The idler wheel of a toy-sized rubber track turns between two plastic cheeks and needs an axle. Measure inward from the outer cheek's outside face.

- Outer cheek: 0 to 2.2 mm, bore 3.15 mm. An oval rim round it, 9.8 × 5.8 mm inside and 1.5 mm high, should hide the axle's end.
- Idler: 2.5 to 24.1 mm, bore 3.15 mm at its middle, about 60 rpm, greased.
- Inner cheek: 24.4 to 29.8 mm, bore 2.96 mm, open at the far end.
- The axle must stay put without loose fasteners, and go in from outside with a small press.
- Radial load: track tension and a jammed drive together, 32 N at most, at the idler's middle.
- Indoor use, but the end is in view and must not rust in storage.
- 100,000 a year.

Midway along the 22.2 mm between the cheeks, 32 N bends the pin by 32 × 22.2 / 4 = 178 N mm. On a 3 mm diameter that is 178 / 2.65 = 67 MPa, so soft steel is ample. At 100,000 a year the pin is cold headed from wire, which forms head and shank without cutting, and then zinc plated against rust.

The head is 4.6 mm across and 0.8 mm high. It bears on the outer cheek and sits below the oval rim, with 0.6 mm free at the rim's narrow sides. The shank is 29.8 mm long and ends flush with the inner cheek's far face. Its tip is knurled there and pressed into the 2.96 mm bore, so no clip or nut is needed. A 0.3 mm chamfer guides it through the three bores.

CAD program (CadQuery, mm):

```python
"""Idler pin. Its head bears on z = 0 in the outer cheek's eye; its tip is knurled for the inner cheek and drawn plain"""

import cadquery as cq

LEAD_IN = 0.3
IDLER_HEAD_D = 4.6
IDLER_HEAD_T = 0.8
CHEEK_BOSS_L = 5.4
JOINT = 53.9
CHEEK_OUT = 78.3
AXLE_D = 3


def turned(*profile):
    """A profile of (radius, z) revolved about Z."""
    return cq.Workplane("XZ").polyline(profile).close().revolve(360, (0, 0), (0, 1))


def idler_pin_profile():
    r, head, length = AXLE_D / 2, IDLER_HEAD_D / 2, CHEEK_OUT - JOINT + CHEEK_BOSS_L
    return [(0, -length), (r - LEAD_IN, -length), (r, LEAD_IN - length), (r, 0), (head, 0), (head, IDLER_HEAD_T - 0.2), (head - 0.2, IDLER_HEAD_T), (0, IDLER_HEAD_T)]


result = turned(*idler_pin_profile())
```
